Background: a camera mast has compact rotary drives, 68 mm in diameter. This part is the middle of a drive's case. Distances are from its front face, positive to the rear.

- In front, a neck with a 41 mm bore holds the output bearing, whose outer ring must be backed at −1.5 mm.
- An encoder ring, 35.9 mm in diameter and 3 mm thick, sits from 0 to 3 mm; its thin lead goes out sideways.
- A flexible gear cup of 42.9 mm turns inside from 4 mm on.
- The fixed gear ring, 60 mm in diameter, seats at 25 mm and ends at 31.5 mm.
- Twelve M3 screws on a 54 mm circle run from the gear ring through the case into the neck and beyond.
- A motor cup with a 64 mm bore slides on from behind, up to 14 mm. It has four radial M3 screws at 19.5 mm.
- Peak torque 70 N m; six a year.

Everything here is concentric, and the gear only runs well if its ring and the output bearing share one axis. So the part is turned from 6061-T6 aluminium, and the screw holes are drilled afterwards.

At the front a spigot of 40.96 mm enters the neck's bore by 1.5 mm. It centres the neck and backs the bearing. Behind it a 36 mm bore takes the encoder ring, with a 1.8 mm hole for the lead. The main bore is 47 mm, 2 mm clear of the gear cup all round, and still leaves 1.8 mm of metal inside the long screws. The gear ring sits in a 60.02 mm recess.

The skirt is 63.96 mm, a sliding fit in the motor cup. Its four M3 threads lie midway between the long screws.

The torque passes by friction: 70 / 0.027 / 12 = 216 N a screw, where an M3 tightened to about 2.1 kN holds some 315 N.

The part in build123d (millimetres):

```python
"""Drive housing. z points to the front and the front face lies at z = -3, so a place d mm behind that face is at z = -3 - d."""

import math
from build123d import *

ADD = Mode.ADD
CUT = Mode.SUBTRACT
CENTRE = [(0, 0)]


def polar(r, angle):
    return r * math.cos(math.radians(angle)), r * math.sin(math.radians(angle))


def circle(d, count, start=0):
    return [polar(d / 2, start + 360 * k / count) for k in range(count)]


CLEAR = {3: 3.4, 4: 4.5, 5: 5.5, 6: 6.6}
SLIP = 0.04
DRIVE_D = 68
SPLINE_BOLTS = circle(54, 12, 15)
OUTPUT_Z = 6.5
DRIVE_BEARING_Z = OUTPUT_Z - 8
SPLINE_Z = -28
SPLINE_BACK = -34.5
SKIRT_Z = -17
SKIRT_D = 64
RIM_SCREW_Z = -22.5
RIM_ANGLES = (30, 150, 210, 330)
HOUSING_PROFILE = [(60.02, SPLINE_BACK, 0.5), (SKIRT_D - SLIP, SPLINE_BACK, 0.5), (SKIRT_D - SLIP, SKIRT_Z), (DRIVE_D, SKIRT_Z), (DRIVE_D, -3), (41 - SLIP, -3), (41 - SLIP, DRIVE_BEARING_Z, 0.3),
                   (36, DRIVE_BEARING_Z), (36, -6), (47, -6), (47, SPLINE_Z), (60.02, SPLINE_Z)]
WAYS = {"X": Vector(1, 0, 0), "Y": Vector(0, 1, 0), "Z": Vector(0, 0, 1)}


def plane(axis, at):
    return {"X": Plane.YZ.offset(at), "Y": Plane.XZ.offset(-at), "Z": Plane.XY.offset(at)}[axis]


def spot(way, at, point=(0, 0)):
    """A place whose z points along way ("+X", "-Z", ...)."""
    on = plane(way[1], at)
    return Location(Plane(on.from_local_coords(point), on.x_dir, WAYS[way[1]] * int(way[0] + "1")))


def outline(points, on=Plane.XY, corner=fillet):
    """A polygon; a third number rounds or chamfers that corner."""
    with BuildSketch(on) as sketch:
        with BuildLine():
            Polyline(*[p[:2] for p in points], close=True)
        make_face()
        for p in points:
            if len(p) > 2:
                corner(sketch.vertices().sort_by_distance((*p[:2], 0))[0], p[2])
    return sketch.sketch


def boss(d, start, end, at=CENTRE, axis="Z", mode=ADD):
    with BuildSketch(plane(axis, min(start, end))) as sketch:
        with Locations(*at):
            Circle(d / 2)
    extrude(sketch.sketch, abs(end - start), dir=WAYS[axis], mode=mode)


def bore(d, start, end, at=CENTRE, axis="Z"):
    boss(d, start, end, at, axis, CUT)


def radial(r, angle, z):
    return Rot(0, 0, angle) * spot("+X", r, (0, z))


def radial_holes(d, r, depth, angles, z):
    with Locations(*[radial(r, a, z) for a in angles]):
        Cylinder(d / 2, 2 * depth, mode=CUT)


def turned(profile):
    revolve(outline([(d / 2, *rest) for d, *rest in profile], Plane.XZ, chamfer), Axis.Z)


with BuildPart() as housing:
    turned(HOUSING_PROFILE)
    bore(CLEAR[3], SPLINE_Z, -3, SPLINE_BOLTS)
    radial_holes(3, SKIRT_D / 2, 10, RIM_ANGLES, RIM_SCREW_Z)
    radial_holes(1.8, DRIVE_D / 2, 17, [0], -4.5)  # for the encoder's lead, potted

result = housing.part
```
